Two piston pumps of 550 W run in a sheet-steel cabinet beside a patient, and the inner faces of its left and right walls must be made to swallow their noise. Each wall is a flat pan of 625 x 732 mm outside, with flanges all round that leave 20.5 mm of depth; from its lower edge the cabinet's base covers the first 23.5 mm, and screws reach up to 10 mm in from the rear edge. Leads and hoses run from 30 mm off the wall, the air inside is warm, and 40 linings are needed a year.

Sound is absorbed by depth and area, so I fill the pan as far as its neighbours allow. The flanges leave 20.5 mm of depth. A sheet 20 mm thick stays just below their edge, where it can't be caught when the pumps are lifted in, and it keeps clear of leads and hoses.

The piece is a plain rectangle of 565 x 672 mm, which leaves 30 mm to the pan's outside on every edge. That clears the base, which rises 23.5 mm, and the screws at the rear. With the same margin all round, one shape fits left and right and can't be glued in the wrong way up.

It is cut from open-cell acoustic foam sheet of a flame-retardant grade, UL 94 HF-1. Plain polyurethane foam won't do: it burns fast, and here it would sit in warm air beside pumps and leads on mains voltage. There are no holes, since nothing passes through these walls.

The model, in CadQuery:

```python
"""Side lining."""

import cadquery as cq

PANEL_T = 1.5
CABINET_D = 628
CABINET_Z = 35
CABINET_TOP = 767
CABINET_H = CABINET_TOP - CABINET_Z
LINING_T = 20  # open-cell acoustic foam sheet, flame-retardant grade UL 94 HF-1

CABINET_INNER = CABINET_D - 2 * PANEL_T


def make_side_lining():
    return cq.Workplane("XY").box(
        CABINET_INNER - 60, CABINET_H - 60, LINING_T, centered=(True, True, False)
    )


result = make_side_lining()
```
